A camera drone's arm folds on a hinge block made of two halves. This is one half; its partner, of the other hand, lies turned over against it. Datum: pivot axis at the joint plane, x along the arm, z away from the joint.

- Arm tube: 30 mm outside, begins at x = 8.5. A 4.5 mm pin crosses it along z at x = 29, ends at z = 14.7 and is tapped M2.5.
- Pivot bush: 8 mm outside, flange 12 x 1, running against a plate at z = 18.
- Partner: M3 x 16 screws at x = -26.5, head on this side at y = 8, thread on this side at y = -8.
- Lock: a 6.94 mm bush hangs from the plate to z = 14.5. It enters from the +y side and must stop the arm at x = -31, where an M3 screw pulls on a steel insert, M5 outside, 6 long.
- Two 3.8 mm and two 1.6 mm leads leave the tube sideways, to either side.
- Load: 42 N of lift at x = 242.
- 800 a year, outdoors.

The lift makes 42 x 242 / 31 = 330 N at the lock, so the insert needs solid metal round it. I mill the half from 6061; the tube seat is cut from the open joint side, the groove and bores from outside.

The block is 16.95 high. With the 1 mm flange that leaves 0.05 mm to the plate. Beyond x = 8 it narrows to a sleeve with a 1.5 mm wall round the tube. From x = -12.5 outward the joint face is cut back 0.15 mm, so the tails meet while the screws still squeeze the tube.

The lock bush runs in a groove 7.6 wide and 2.5 deep, on a 31 mm radius about the pivot. Its closed end is the stop. The tail screw's seat is 6 mm deep, which puts its 3 mm head 0.5 mm below the groove's floor, out of the bush's way.

A 24 mm bore carries the leads past the pivot to an 11 mm wide port, cut through both sides.

The model, in build123d:

```python
"""Root half A."""

import math
from build123d import *

PITCH = {1.6: 0.35, 2: 0.4, 2.5: 0.45, 3: 0.5, 4: 0.7, 5: 0.8}
CLEAR = {1.6: 1.8, 2: 2.2, 2.5: 2.7, 3: 3.2}
RUN_OUT = 1.5  # a tap drill goes this much deeper than its thread
LEAD_IN = 0.3
LOCK_X = -31
INSERT_D = 5
INSERT_THREAD = 7.5
GROOVE_W, GROOVE_DEPTH, GROOVE_SWEEP, GROOVE_SHORT = 7.6, 2.5, 45, 0.3  # the lock bush runs in it and stops the opening arm
BLOCK_W, BLOCK_H, BLOCK_TAIL, BLOCK_NOSE = 34, 16.95, -38, 8
BLOCK_CORNER, BLOCK_EDGE = 5, 1.5
SLEEVE_D, SLEEVE_END, BLEND = 33, 38, 3
TUBE_D = 30
PINCH = 0.15  # off each half's seam beside the tube, so that the screws squeeze the tube
WAY_D, WAY_END = TUBE_D - 2 * BLEND, -22  # room for the wires
PORT_X, PORT_W, PORT_H = -12.5, 11, 19
TAIL_SCREW, TAIL_SINK, TAIL_THREAD = (-26.5, 8), 6, 6.5
BUSH_D = 8
CROSS_SEAT = 16.2
SEAT_D = 6
ROOT_CROSS = 29
DOWN = (Align.CENTER, Align.CENTER, Align.MAX)
FLIP = Rot(180, 0, 0)


def outline(corners, plane=Plane.XY):
    """A face through corners (u, v), or (u, v, radius) where a corner is rounded."""
    with BuildSketch() as sketch:
        with BuildLine():
            Polyline([c[:2] for c in corners], close=True)
        make_face()
        for c in corners:
            if len(c) > 2 and c[2]:
                fillet(sketch.vertices().sort_by_distance((*c[:2], 0))[0], c[2])
    return plane * sketch.sketch.face()


def bore(d, depth):
    """A blind hole down from the current locations."""
    Cylinder(d / 2, depth, align=DOWN, mode=Mode.SUBTRACT)


def tapped(d, depth):
    """A blind thread down from the current locations, with its tap drill."""
    bore(d, depth)
    bore(d - PITCH[d], depth + RUN_OUT)


def lead_in(d):
    """A chamfer on the mouth of a bore, down from the current locations."""
    Cone(d / 2, d / 2 + LEAD_IN, LEAD_IN, align=DOWN, mode=Mode.SUBTRACT)


def block_outline():
    w, c = BLOCK_W / 2, BLOCK_CORNER
    return outline([(BLOCK_TAIL, c - w), (BLOCK_TAIL + c, -w), (SLEEVE_END, -w), (SLEEVE_END, w), (BLOCK_TAIL + c, w), (BLOCK_TAIL, w - c)])


def groove_outline(hand):
    """An arc about the pivot, from the lock's thread out through one side."""
    with BuildSketch() as sketch:
        with BuildLine(mode=Mode.PRIVATE) as arc:
            CenterArc((0, 0), -LOCK_X, 180 + hand * math.degrees(GROOVE_SHORT / LOCK_X), -hand * GROOVE_SWEEP)
        SlotArc(arc.edge(), GROOVE_W)
    return sketch.sketch.face()


hand = 1

w, r, (x, y) = BLOCK_W / 2, SLEEVE_D / 2, TAIL_SCREW
with BuildPart() as half:
    extrude(block_outline(), BLOCK_H, dir=(0, 0, 1))
    chamfer(half.edges().filter_by(Axis.X).group_by(Axis.Z)[-1], BLOCK_EDGE)
    revolve(outline([(BLOCK_TAIL - 1, 0), (SLEEVE_END, 0), (SLEEVE_END, r), (BLOCK_NOSE, r, BLEND), (BLOCK_NOSE, 2 * w), (BLOCK_TAIL - 1, 2 * w)]), Axis.X, mode=Mode.INTERSECT)
    revolve(outline([(WAY_END, 0), (SLEEVE_END, 0), (SLEEVE_END, TUBE_D / 2), (BLOCK_NOSE - BLEND, TUBE_D / 2, BLEND - 0.01), (BLOCK_NOSE - BLEND, WAY_D / 2), (WAY_END, WAY_D / 2, BLEND)]), Axis.X, mode=Mode.SUBTRACT)
    with BuildSketch(Plane.XZ):
        with Locations((PORT_X, 0)):
            SlotOverall(PORT_H, PORT_W, rotation=90)
    extrude(amount=BLOCK_W, both=True, mode=Mode.SUBTRACT)
    with Locations((PORT_X, 0, PINCH)):
        Box(2 * SLEEVE_END, 2 * BLOCK_W, BLOCK_H, align=(Align.MIN, Align.CENTER, Align.MAX), mode=Mode.SUBTRACT)
    extrude(Pos(0, 0, BLOCK_H) * groove_outline(hand), GROOVE_DEPTH, dir=(0, 0, -1), mode=Mode.SUBTRACT)
    with Locations((0, 0, BLOCK_H)):
        bore(BUSH_D, BLOCK_H)
        lead_in(BUSH_D)
        with Locations((LOCK_X, 0, -GROOVE_DEPTH)):
            tapped(INSERT_D, INSERT_THREAD)
        with Locations((x, y)):
            bore(CLEAR[3], BLOCK_H)
            bore(SEAT_D, TAIL_SINK)
        with Locations((ROOT_CROSS, 0)):
            bore(CLEAR[2.5], BLOCK_H)
            bore(SEAT_D, BLOCK_H - CROSS_SEAT)
    with Locations(Pos(x, -y) * FLIP):
        tapped(3, TAIL_THREAD)

result = half.part
```
